A small actuator on a rover's scoop pushes by turning a nut on a screw that can't turn. Design the nut, which a pinion drives.

Datum: the inner face of the housing's wall; x toward the screw's eye.

- Screw: round two-start thread, lead 8 mm, 16 mm over the crests and 12 at the roots.
- Housing wall: from x -4 to 0, bored 22.4 mm.
- Cover: starts at x 14, bored 22.4 mm as far as x 31.4.
- Pinion: module 1.5, 32 teeth, from x 2 to 13.6, with its axis 39 mm away. The motor gives it 1.67 N m at stall.
- Thrust: 200 N, either way.
- Speed: 160 rpm, greased.
- Four a year.

Thread, gear and bearings are all wanted on one small body. Sintered PA12 gives them in one piece without tooling, and it slides well on its mates with a little grease.

A distance of 39 mm and a 32-tooth pinion leave 20 teeth for the nut. They are 10 mm wide and lie within the pinion's width. At stall the tooth force is 1.67 / 0.024 = 70 N, light for teeth of this size.

Two 22 mm journals run in the bores, with 0.2 mm of room a side. Between them a 25.6 mm collar fills the chamber but for 0.2 mm at each end, and takes the thrust both ways: 200 N on about 120 mm² is 1.7 MPa. It stays under the tooth roots.

The thread has 0.3 mm of play a side, since sintered flanks are rough. It runs through the full 34.6 mm, more than four leads, with 2.7 mm of wall outside its crests.

CAD program (CadQuery, mm):

```python
"""Lead nut. A gear with two journals and two thrust collars round the thread.
x runs from the housing's rear end: the brief's datum, the wall's inner face, lies at x = 139."""

from math import acos, cos, degrees, pi, radians, sin, tan
import cadquery as cq

PRINT_PLAY = 0.2  # a side, where a print slides into or over its mate
BACKLASH = 0.3
SMALL_MODULE = 1.5
NUT_TEETH = 20
SMALL_WALL = (135, 139)
SMALL_CHAMBER = 153
NUT_END = 170
SCREW_D, SCREW_ROOT, SCREW_LEAD = 16, 12, 8  # two starts


def polar(r, angle):
    return (r * cos(radians(angle)), r * sin(radians(angle)))


def across(x0):
    """A workplane square to x, at x0."""
    return cq.Workplane("YZ", origin=(x0, 0, 0))


def gear_outline(x0, module, teeth, shift=0.0, backlash=BACKLASH, tip=1.0, root=1.25):
    """Involute teeth of 20 degrees, one of them on +y, drawn at x0."""
    pitch_r, pressure = module * teeth / 2, radians(20)
    base_r, tip_r, root_r = pitch_r * cos(pressure), pitch_r + module * (tip + shift), pitch_r - module * (root - shift)
    thick = module * (pi / 2 + 2 * shift * tan(pressure)) - backlash / 2

    def half(r):
        roll = acos(min(base_r / r, 1))
        return degrees(thick / (2 * pitch_r) + tan(pressure) - pressure - tan(roll) + roll)

    flank = (root_r, (max(root_r, base_r) + tip_r) / 2, tip_r)
    outline = across(x0).moveTo(*polar(root_r, -half(root_r)))
    for k in range(teeth):
        angle = k * 360 / teeth
        up = [polar(r, angle - half(r)) for r in flank]
        down = [polar(r, angle + half(r)) for r in flank[::-1]]
        outline = (
            outline.threePointArc(up[1], up[2])
            .lineTo(*down[0])
            .threePointArc(down[1], down[2])
        )
        if k < teeth - 1:
            outline = outline.lineTo(*polar(root_r, angle + 360 / teeth - half(root_r)))
    return outline.close()


def lead_thread(x0, turns, play=0.0):
    """A round two-start thread along x, from x0 for whole leads; its crests lie on y at x0."""
    half_turn = (
        cq.Workplane("XY")
        .ellipse(SCREW_D / 2 + play, SCREW_ROOT / 2 + play)
        .twistExtrude(SCREW_LEAD / 2, 180)
    )
    section = half_turn.faces("<Z").val()
    flank = half_turn.faces("not %PLANE").vals()
    faces = [
        f.moved(cq.Location((0, 0, k * SCREW_LEAD / 2), (0, 0, 1), 180 * k))
        for k in range(2 * turns)
        for f in flank
    ]
    ends = [section, section.moved(cq.Location((0, 0, turns * SCREW_LEAD)))]
    thread = cq.Solid.makeSolid(cq.Shell.makeShell(faces + ends))
    return cq.Workplane(obj=thread.moved(cq.Location(across(x0).plane)))


THREAD_START = SMALL_WALL[0] - 1

gear = (SMALL_WALL[1] + 2, SMALL_CHAMBER - 2)

journals = across(SMALL_WALL[0] + 0.4).circle(22 / 2).extrude(NUT_END - SMALL_WALL[0] - 0.4)
collars = (
    across(SMALL_WALL[1] + PRINT_PLAY)
    .circle(25.6 / 2)
    .extrude(SMALL_CHAMBER - SMALL_WALL[1] - 2 * PRINT_PLAY)
)
teeth = gear_outline(gear[0], SMALL_MODULE, NUT_TEETH).extrude(gear[1] - gear[0])

result = journals.union(collars).union(teeth).cut(lead_thread(THREAD_START, 5, 0.3))
```
